- Carries the operator's fittings on a robot's rear face, and closes the hole through which they are wired.
- Hole in the face: 292 x 74 mm. Four M6 threads stand round it, 312 x 98 apart, with heads 2 mm proud. A foam gasket is squeezed to that height.
- The flat face is 133 high. Antenna windows begin 176 to each side of the middle.
- Fittings, the first three with their own seals: latching button, M22 thread, 25 bezel; charging socket, M24 thread, 35 bezel; snap-in battery meter, body 56.7 x 28.7, bezel 60 x 32; a 3 mm LED, glued in, that belongs with the button.
- Two steel ribs, 282 long and 1.9 thick, are welded on behind, 29 above and below the middle.
- IP55, water jets. 2,400 a year.

Because ribs are welded on behind, the panel is steel: 1.9 mm S235, laser-cut flat and powder-coated once the ribs are on. Four corner screws are far apart for a soft gasket, and the ribs keep the long edges pressed down.

It measures 340 x 122 mm, which overlaps the hole by 24 mm all round and stays 6 mm short of the antenna windows. The corners are rounded to 8 mm.

All fittings sit on the centre line, between the ribs. The meter is in the middle, the button 86 mm to the left and the socket 86 mm to the right, so a hand on one doesn't cover the others. The LED is 23 mm from the button. Holes are 22.3, 24.3 and 3.2 mm, and the meter's window is 57 x 29 mm, which leaves its bezel 1.5 mm of seat all round.

The part in CadQuery (millimetres):

```python
"""Rear panel."""

import cadquery as cq

SHEET = 1.9
M6_CLEAR = 6.6
SIDES = (-1, 1)
PANEL_L = 340
PANEL_H = 122
PANEL_R = 8
PANEL_PITCH_X = 312
PANEL_PITCH_Y = 98
PANEL_HOLES = [(i * PANEL_PITCH_X / 2, j * PANEL_PITCH_Y / 2) for i in SIDES for j in SIDES]
BUTTON_AT, LED_AT, SOCKET_AT, METER_L, METER_H = -86, -63, 86, 60, 32
BUTTON_HOLE, LED_HOLE, SOCKET_HOLE, METER_LIP = 22.3, 3.2, 24.3, 1.5


def lid(length, width, radius, holes, hole, thickness):
    return (
        cq.Workplane("XY")
        .rect(length, width)
        .extrude(thickness)
        .edges("|Z")
        .fillet(radius)
        .cut(cq.Workplane("XY").pushPoints(holes).circle(hole / 2).extrude(thickness))
    )


panel = lid(PANEL_L, PANEL_H, PANEL_R, PANEL_HOLES, M6_CLEAR, SHEET)
for x, hole in ((BUTTON_AT, BUTTON_HOLE), (LED_AT, LED_HOLE), (SOCKET_AT, SOCKET_HOLE)):
    panel = panel.cut(cq.Workplane("XY").center(x, 0).circle(hole / 2).extrude(SHEET))
panel = panel.cut(
    cq.Workplane("XY").rect(METER_L - 2 * METER_LIP, METER_H - 2 * METER_LIP).extrude(SHEET)
)

result = panel
```
